A walking toy's white right foot needs a blue sole that also guards the toe, 200,000 a year. The foot is a hollow shell with a 1.2 mm wall, open toward the other foot, and its inner edge is 1.5 mm from the robot's middle plane; near the floor it reaches 20.8 mm out from that plane, 19.6 ahead of the hip axis and 23.6 behind it, and its lower edge is about 3.3 mm above the floor. The hip axis is 22 mm up, the foot rocks 3° each way about it and must never touch the floor, which hidden wheels run on, and drive parts move inside the shell.

Clearance under the heel fixes the height. With the underside at 1.9 mm and the heel 24.6 mm behind the hip, a 3° rock brings its edge to 22 - 20.1 cos 3° - 24.6 sin 3° = 0.6 mm above the floor. A thicker sole would soon drag.

The sole is therefore a band, not a plate. It runs round the toe, outer side and heel, and stays open in the middle and toward the other foot, so the drive keeps its room. A ledge lies under the shell's edge, and a wall 1 mm thick rises outside it to 4.6 mm, with 0.05 mm for cement. Ledge and wall together set the sole in place without pegs.

At the toe the wall climbs to 9 mm near the middle plane and falls away outward, as a toe cap. I mould it in blue ABS, drawn sideways toward the open side.

CAD program (build123d, mm):

```python
"""Blue right sole."""

import math
from functools import cache
from build123d import *

DRAFT = 0.6
CEMENT = 0.05  # gap of a cemented face
TRIM = 1.05
BOOTS = {"green": ((1, 20.6, 19.6, 24.2, 6, 6), (7, 21.1, 19.4, 24, 5.6, 6), (13, 21.2, 18.5, 22.8, 4.8, 5.2), (19, 20.4, 16, 19.8, 3.8, 3.8),
                   (25, 19.1, 11.6, 14.6, 3, 3), (31, 17.6, 6, 8, 2.6, 2.6)),
         "blue": ((1, 20.8, 19.6, 23.6, 3.8, 6), (7, 20.4, 19, 23.2, 3.8, 6), (13, 19.7, 17.7, 22.2, 3.6, 5.2), (19, 18.7, 15, 19.2, 3.2, 3.6),
                  (25, 17.8, 10, 13.4, 2.8, 2.8), (31, 17, 5, 7, 2.6, 2.6))}
FOOT_WALL = 1.2
FOOT_GAP = 3
SOLE_Z = 2
WELT_TOP, WELT_LEDGE, TOE_CAP = 4.6, 3, (7.5, 12.5, 9)


def sin(degrees):
    return math.sin(math.radians(degrees))


def cos(degrees):
    return math.cos(math.radians(degrees))


def spot(axis, u, v, h):
    return Vector({"x": (h, u, v), "y": (u, h, v), "z": (u, v, h)}[axis])


def rect(u0, u1, v0, v1, r=0):
    return [(u0, v0, r), (u1, v0, r), (u1, v1, r), (u0, v1, r)]


def runs(points):
    """Each corner with the directions in which the outline reaches and leaves it."""
    for a, b, c in zip([points[-1], *points], points, [*points[1:], points[0]]):
        yield Vector(*b[:2]), (b[2] if len(b) > 2 else 0), Vector(b[0] - a[0], b[1] - a[1]).normalized(), Vector(c[0] - b[0], c[1] - b[1]).normalized()


def inset(points, by):
    sense = math.copysign(1, sum(a[0] * b[1] - a[1] * b[0] for a, b in zip(points, [*points[1:], points[0]])))
    out = []
    for p, r, come, go in runs(points):
        q = p + Vector(-come.Y - go.Y, come.X + go.X) * (sense * by / (1 + come.dot(go)))
        out.append((q.X, q.Y, r and max(r - by * sense * math.copysign(1, come.cross(go).Z), 0.1)))
    return out


def loop(axis, points, h, smooth=False):
    if smooth:
        way = (spot(axis, *points[1][:2], h) - spot(axis, *points[-1][:2], h)).normalized()
        return Wire([Edge.make_spline([spot(axis, *p[:2], h) for p in [*points, points[0]]], [way, way], scale=False)])
    bends = []
    for p, r, come, go in runs(points):
        half = come.get_angle(go) / 2
        cut = r * sin(half) / cos(half)
        bend = (p - come * cut, p + (go - come).normalized() * (r / cos(half) - r), p + go * cut) if r else (p,)
        bends.append([spot(axis, q.X, q.Y, h) for q in bend])
    edges = []
    for bend, following in zip(bends, [*bends[1:], bends[0]]):
        edges += [Edge.make_three_point_arc(*bend)] if len(bend) > 1 else []
        edges.append(Edge.make_line(bend[-1], following[0]))
    return Wire(edges)


def prism(axis, points, start, end, draft=DRAFT, smooth=False):
    """The outline at start, drawn to end and narrowing by the draft."""
    if not draft:
        return Solid.extrude(Face(loop(axis, points, start, smooth)), spot(axis, 0, 0, end - start))
    far = inset(points, abs(end - start) * sin(draft) / cos(draft))
    return Solid.make_loft([loop(axis, points, start, smooth), loop(axis, far, end, smooth)], ruled=True)


def footprint(z, wide, toe, heel, *fullness):
    """A level section of the left foot, from the robot's middle plane outward."""
    points = []
    for t in range(-90, 91, 15):
        full = fullness[t > 0]
        reach = (abs(cos(t)) ** full + abs(sin(t)) ** full) ** (-1 / full)
        x = reach * cos(t)
        points.append(Vector(wide * x, (toe if t < 0 else heel) * reach * sin(t) * (1 - 0.04 * x), z))
    return Wire([Edge.make_spline(points, parameters=list(range(len(points)))), Edge.make_line(points[-1], points[0])])


@cache
def boot(colour, grow=0):
    return Solid.make_loft([footprint(z, wide + grow, toe + grow * (1 + (z / 36) ** 2), heel + grow, *full)
                            for z, wide, toe, heel, *full in BOOTS[colour]])


@cache
def make_blue_left_sole():
    flat, end, top = TOE_CAP
    with BuildPart() as sole:
        add(prism("x", rect(-25, 26, SOLE_Z - 0.1, WELT_TOP), FOOT_GAP / 2, 25))
        add(prism("y", [(FOOT_GAP / 2, 3), (end + 3, 3), (end + 3, WELT_TOP - 0.5), (end - 1, WELT_TOP, 3), (flat + 0.5, top - 0.2, 3),
                        (FOOT_GAP / 2, top)], -8, -25, 0))
        add(boot("blue", TRIM), mode=Mode.INTERSECT)
        add(boot("blue", CEMENT) & prism("x", rect(-25, 25, WELT_LEDGE - 0.06, 20), FOOT_GAP / 2 - 1, 25), mode=Mode.SUBTRACT)
        add(boot("blue", -FOOT_WALL), mode=Mode.SUBTRACT)
    return sole.part


part = make_blue_left_sole()

with BuildPart() as mirrored:
    add(part)
    mirror(about=Plane.YZ, mode=Mode.REPLACE)

result = mirrored.part
```
